- Permanent top of a removable 4.5 L clean-water tank in a cleaning robot. Staff fill the tank through it under a tap.
- Datum: the corner of the tank's opening between its inner side and front walls, at the top edge. x runs across, y rearward.
- Opening: 211.5 x 174 mm, 6 mm wider at the far side beyond y 100.5, far rear corner radius 78 mm. A ledge about 1 mm wide runs round it, 7.5 mm down. The tank is ABS.
- Soft push-in cap: plug 60.4 mm, flange 70.4 mm, 5 mm high above its seat, centred at x 99.5, y 86. It must not rise above the tank's edge.
- A pump draws 40 mL a minute from the bottom; no suction may build up.
- Load: a hand pushing the cap in. Splashing water.
- 1,200 a year.

The lid never comes off, so it is bonded in. ABS, the tank's own material, bonds well to it and moulds cheaply.

It is a 2.5 mm plate that follows the opening with a gap of less than 0.2 mm. It rests on about 0.9 mm of the ledge, and adhesive also fills the gap round its edge. That ledge is narrow, so the joint needs a leak test.

The plate's top is 5 mm below the tank's edge, which lets the cap finish level with it. The 60 mm filling hole grips the 60.4 mm plug.

Pushing the cap bends the plate. Three ribs, 100 mm long and 3 mm high, stiffen it on top, where they leave the bonded underside flat. They keep clear of the cap's flange.

A 2 mm hole lets air in as the pump draws water. It lies between the two front ribs.

The model, in CadQuery:

```python
"""Clean tank lid, drawn from the robot's origin: the brief's datum lies at x -19.5, y 24, z 361."""

import math
import cadquery as cq

HALF = 200
CORNER = 80
GAP = 0.5
FLAT = HALF - CORNER
TANK_Y = 22
TANK_SEAM = 122
TANK_X = 194
POST_X = -28
POST_W = 12
TANK_LID_Z = (355, 353.5)
FILL_D = 60
FILL_AT = (80, 110)


def tank_outline(plane, inset=0, front=TANK_Y):
    """Plan of a tank at its rim."""
    inner, outer, neck = POST_X + POST_W / 2 + GAP + inset, HALF - inset, TANK_X - inset
    step = TANK_SEAM + GAP + inset
    r = CORNER - inset
    x = FLAT + math.sqrt(r**2 - (step - FLAT) ** 2)
    mid = FLAT + r * math.sqrt(0.5)
    return (
        plane.moveTo(inner, front)
        .lineTo(neck, front)
        .lineTo(neck, step)
        .lineTo(x, step)
        .threePointArc((mid, mid), (FLAT, outer))
        .lineTo(inner, outer)
        .close()
    )


seat = TANK_LID_Z[1]
lid = tank_outline(cq.Workplane("XY", origin=(0, 0, seat)), 2.2, TANK_Y + 2.2).extrude(2.5)

ribs = (
    cq.Workplane("XY", origin=(0, 0, seat + 2.5))
    .pushPoints([(FILL_AT[0], y) for y in (50, 70, 150)])
    .rect(100, 1.5)
    .extrude(3)
)
lid = lid.union(ribs)

fill = cq.Workplane("XY", origin=(0, 0, seat)).moveTo(*FILL_AT).circle(FILL_D / 2).extrude(2.5)
vent = cq.Workplane("XY", origin=(0, 0, seat)).moveTo(FILL_AT[0], 60).circle(1).extrude(2.5)  # air follows the water out
lid = lid.cut(fill).cut(vent)

result = lid
```
